- Hollow shaft of a robot joint: carries a motor's rotor and drives a strain wave gear at 3,030 rpm.
- Datum: rear face of the front ball bearing; z runs to the rear, in mm.
- Bearings 30 × 42 × 7, inner rings 33.8 outside: z −7 to 0 and 34.1 to 41.1. The rear one takes 300 N of thrust both ways.
- Rotor: bore 51, z 2 to 27, bonded.
- Wave generator: bore 27, z −42 to −32.
- Seal lips: 26 at z −47.5 to −43.5, 29 at −15 to −11. A wall stands at −47.5.
- Brake stack: between 30 × 1.5 circlips starting at z 41.1 and 50.1; its washers need flats 28.4 across from z 43.6.
- Encoder disc: bore 30.04, stops on the shaft's end at z 56.2.
- A wire tube of 22.2 passes through; it turns at 30 rpm at most and must not be touched.
- Torque 2.6 N m; 6,000 a year.

Torque hardly matters here: at the wave generator's seat 2,600 / 1,650 gives under 2 MPa. Seats and seal tracks decide the shaft. It is turned from 42CrMo4, which can be hardened where the lips run, and all seats but the rotor's are ground.

Seats grow from the nose back: 26, 27.03, 29 and 30.01 mm. So the wave generator and front bearing go on from the front without being pressed over a seal's track. The bore is 23.5 mm, 0.64 mm clear of the wire tube all round. That leaves 1.25 mm of wall at the nose, which carries only a seal lip.

The rotor slides on from the rear over 50.94 mm and stops at a collar 1.5 mm thick. Shoulders of 33 mm bear on the bearings' inner rings only. Two grooves of 28.6 mm take the circlips. The two milled flats turn the brake's washers and also give the encoder's set screw a seat. The front end stops 0.4 mm short of the wall.

The model, in build123d:

```python
"""Large motor shaft. +z runs to the rear; z = 0 here is z = 21 in the brief, whose datum lies at z = -21."""

import math
from types import SimpleNamespace
from build123d import *

CLOSE = 0.015  # what centres the rear plate, and the bearings' outer rings (H6/h5), on the diameter
BOND = 0.06  # bonded seats, on the diameter
GROUND_TIGHT, JOURNAL_TIGHT = 0.03, 0.01  # ground seats: the wave generator's, and the bearings' (k5)
LEAD = 0.5  # lead-in chamfer
WASHER = {3: (3.2, 7, 0.5), 4: (4.3, 9, 0.8), 5: (5.3, 10, 1)}  # ISO 7089
SEAM_GAP = 6  # spanner gap between a housing and the part on its output
SEAM_RECESS = 6  # the output flange lies this deep in that part
BRANCH_UNDER = 0.8  # a branch is this much slimmer than its barrel
WEB = 6  # between gear and motor
BEARING_W = 7  # 6806 and 6804
FLANGE_HUB = 3
PILOT = 1  # of the output flange in the toothed ring
PLATE = 8.5
PLATE_SPIGOT = 3
PROUD = 0.1  # of the rear bearing over its plate, so that the retainer clamps it
OVERHANG = 1  # of the rotor at each end of the stator
ABUT, RELIEF = 1.5, 0.5  # a shoulder bears on one ring of a bearing and clears the other
CORD = 1
STANDOFF = 22
LID_POSTS = {"Long": 18, "Short": 10}
BOARD = 1.6
STAR_AT = 6.3
STAR = 1.52
LINING = 0.8
BACKING = 0.46
SHIM = 1  # under the clutch spring; chosen from 0.5 to 1.5 when the slip torque is tried on the bench
DRIVE_FLAT = 0.8  # two flats on the shaft turn the pressure washers, and take the encoder's set screw
SHAFT_TOP = 15.2
READ_INSET = 3
LARGE = SimpleNamespace(
    name="Large", d=116, wall=3.5, out=68, branch=66, rim=35, top=65, crown=6.5, corner=13,
    screw=4, seam_places=12, seam_circle=98, seam_screw=14, twist=12, lug=6.8, branch_thread=14.5,
    post_r=49, posts={45: "Long", 135: "Short", 225: "Short", 315: "Long"},
    # hat-type strain wave gear, size 25
    gear=25, gear_d=110, gear_long=34, gear_ring=22, brim=3.3, gear_circle=102, gear_screws=12, gear_screw=30,
    race=90, teeth=63, spline_d=85, spline_w=10, pilot=67, out_circle=77, out_screws=16, out_screw=20,
    # frameless motor, shaft and cable tube
    stator=85, stack=23, coil_end=5.5, coil_rim=2.2, gap_d=63, rotor_bore=51,
    journal=30, bearing=42, cam_bore=27, bore=23.5, seal=(29, 38, 4), nose_seal=(26, 34, 4), wave=(35, 41.6, 0.5), wave_high=2, spigot=87,
    tube=22.225, tube_bore=19, tube_seat=21, ring_seat=22,
    # brake, encoders and wire ways
    clip=(28.6, 1.5, 3.5, 5), lining=42, clutch=(31, 38, 0.46, 3), clutch_rate=27, clutch_force=135, lobes=4, disc=56, magnet=34,
    pin=5, pin_head=10, pin_bush=8, pin_r=35, pin_angle=90, spring=dict(wire=0.5, outer=9.3, active_coils=2.5, free_length=9.3),
    lead_r=40, lead_angle=270, board_hole=16, bundle=3.9, neck=11, window=(40, -16, 42), ear=0.42,
    # mouths of the drive board's sockets (x, y, facing)
    centre_plug=(-28, 0, 0), edge_plug=(21, 20, 0), motor_plug=(23.5, -28.8, 270),
)
SMALL = SimpleNamespace(
    name="Small", d=75, wall=3, out=48, branch=46.65, rim=23, top=58, crown=0, corner=12,
    screw=3, seam_places=10, seam_circle=60, seam_screw=12, twist=14, lug=6.5, branch_thread=7,
    post_r=30, posts={60: "Short", 180: "Short", 300: "Short"},
    # hat-type strain wave gear, size 14
    gear=14, gear_d=70, gear_long=23.5, gear_ring=16.5, brim=2.4, gear_circle=64, gear_screws=8, gear_screw=22,
    race=54, teeth=35.6, spline_d=50, spline_w=6, pilot=38, out_circle=44, out_screws=8, out_screw=16,
    # frameless motor, shaft and cable tube
    stator=50, stack=14, coil_end=4, coil_rim=1.6, gap_d=35, rotor_bore=26,
    journal=20, bearing=32, cam_bore=17, bore=13.5, seal=(19, 27, 4), nose_seal=(16, 22, 3), wave=(26.4, 31.6, 0.4), wave_high=1.2, spigot=53,
    tube=12.7, tube_bore=10, tube_seat=12, ring_seat=12,
    # brake, encoders and wire ways
    clip=(19, 1.2, 2.6, 4), lining=28, clutch=(21, 26, 0.25, 4), clutch_rate=7.4, clutch_force=38, lobes=3, disc=36, magnet=25,
    pin=4, pin_head=9, pin_bush=7, pin_r=22, pin_angle=210, spring=dict(wire=0.45, outer=8.3, active_coils=2.5, free_length=9.5),
    lead_r=24.5, lead_angle=240, board_hole=15.2, bundle=3.1, neck=5.2, window=(28, -11, 27), ear=0.62,
    # mouths of the drive board's sockets (x, y, facing)
    centre_plug=(-16.2, 7.9, -30), edge_plug=(7, 15.5, 0), motor_plug=(-0.5, -14, 180),
)
for j in (LARGE, SMALL):  # stations along the axis
    j.r = j.d / 2
    j.end = SEAM_GAP - j.out
    j.face = -j.out - SEAM_RECESS
    j.hub = FLANGE_HUB - j.out
    j.seat = j.hub + j.gear_long
    j.web = j.seat + WEB
    j.floor = j.seat + 1
    j.front = j.floor + j.wave_high
    j.boss = j.front + BEARING_W - 1
    j.seal_at = j.seat - 1
    j.seal_mouth = j.seal_at - j.seal[2]
    j.stack_at = j.web + 1.5 + j.coil_end
    j.rear = j.stack_at + j.stack + j.coil_end + 1
    j.sleeve = j.rear + PLATE_SPIGOT
    j.plate = j.rear + PLATE
    j.back = j.plate + PROUD - BEARING_W
    j.board = j.plate + STANDOFF
    j.bosses = {angle: j.board + BOARD + LID_POSTS[post] for angle, post in j.posts.items()}
    j.plate_r = j.post_r + 3.3
    j.flat = j.stator / 2 + 0.5
    j.seal_floor = j.hub + PILOT - j.nose_seal[2] - 0.5
    j.cam_at = j.hub + 2
    j.clips = (j.plate + PROUD, j.plate + STAR_AT + STAR + LINING + BACKING)
    j.clutch_at = j.clips[0] + j.clip[1] + SHIM
    j.clutch_high = j.plate + STAR_AT - LINING - BACKING - j.clutch_at
    j.read_r = j.disc / 2 - READ_INSET
    j.shaft_flats = j.journal - 2 * DRIVE_FLAT
    j.brim_ring, j.pilot_ring = j.race + 2, j.pilot - 2 * CORD  # bores of the O-rings
    j.seam_angles = [k * 360 / j.seam_places for k in range(j.seam_places) if k % (j.seam_places // 2)]
    j.seam_thread = j.seam_screw - SEAM_RECESS + 1
    j.spot = j.r - BRANCH_UNDER / 2 - 0.15  # flat under the alignment screw
    j.bearing_seat = j.bearing + CLOSE
    j.keyhole = WASHER[j.screw][1] + 0.5


def chamfered(profile):
    """Corners (r, z) of a profile, in which (r, z, c) stands for a chamfer of c."""
    out = []
    for k, (r, z, *size) in enumerate(profile):
        for other in (profile[k - 1], profile[(k + 1) % len(profile)]) if size else ():
            part = size[0] / math.dist((r, z), other[:2])
            out.append((r + (other[0] - r) * part, z + (other[1] - z) * part))
        if not size:
            out.append((r, z))
    return out


def section(profile, rounds=(), radius=1):
    """The half section of a round piece, with the corners in rounds filleted."""
    corners = chamfered(profile)
    if sum(a[0] * b[1] - b[0] * a[1] for a, b in zip(corners, corners[1:] + corners[:1])) < 0:
        corners.reverse()
    with BuildSketch(Plane.XZ) as sketch:
        Polygon(*corners, align=None)
        if rounds:
            fillet([v for v in sketch.vertices() if any(math.dist((v.X, v.Y), p) < 1e-4 for p in rounds)], radius)
    return sketch.sketch


def ring_profile(bore, outside, low, high, edge=0):
    size = (edge,) if edge else ()
    return [(bore / 2, low, *size), (outside / 2, low, *size), (outside / 2, high, *size), (bore / 2, high, *size)]


def shaft_seats(j):
    """Ground radii. Each is smaller than the next, so that nothing is pressed over a seal's track."""
    return j.nose_seal[0] / 2, (j.cam_bore + GROUND_TIGHT) / 2, j.seal[0] / 2, (j.journal + JOURNAL_TIGHT) / 2


def motor_shaft_profile(j):
    """From the nose back: seal, wave generator, seal, front bearing, rotor against its collar, rear bearing, brake, encoder disc."""
    (nose, cam, track, journal), rotor, abut = shaft_seats(j), (j.rotor_bore - BOND) / 2, j.journal / 2 + ABUT
    low, cam_top, first, top = j.seal_floor + 0.4, j.cam_at + j.spline_w, j.front + BEARING_W, j.plate + SHAFT_TOP
    return [(j.bore / 2, low), (nose, low, LEAD), (nose, j.cam_at - 1), (cam, j.cam_at), (cam, cam_top), (track, cam_top, 0.3), (track, j.front - 1), (journal, j.front),
            (journal, first), (abut, first), (abut, first + RELIEF), (rotor + 1, first + RELIEF), (rotor + 1, j.stack_at - OVERHANG), (rotor, j.stack_at - OVERHANG),
            (rotor, j.stack_at + j.stack + OVERHANG, LEAD), (abut, j.stack_at + j.stack + OVERHANG), (abut, j.back), (journal, j.back), (journal, top, 0.3), (j.bore / 2, top)]


def clip_grooves(j):
    """DIN 471 grooves: diameter, from, to. The clutch spring pushes both rings against the far flanks."""
    wide = j.clip[1] + 0.1
    return [(j.clip[0], j.clips[0], j.clips[0] + wide), (j.clip[0], j.clips[1] - 0.1, j.clips[1] - 0.1 + wide)]


def turn(degrees):
    return Rot(0, 0, degrees)


j = LARGE

with BuildPart() as shaft:
    revolve(section(motor_shaft_profile(j)), Axis.Z)
    for d, low, high in clip_grooves(j):
        revolve(section(ring_profile(d, d + 5, low, high)), Axis.Z, mode=Mode.SUBTRACT)
    with Locations(*[turn(side) * Pos(j.shaft_flats / 2, 0, j.clutch_at) for side in (0, 180)]):
        Box(5, j.journal, SHAFT_TOP, align=(Align.MIN, Align.CENTER, Align.MIN), mode=Mode.SUBTRACT)

result = shaft.part
```
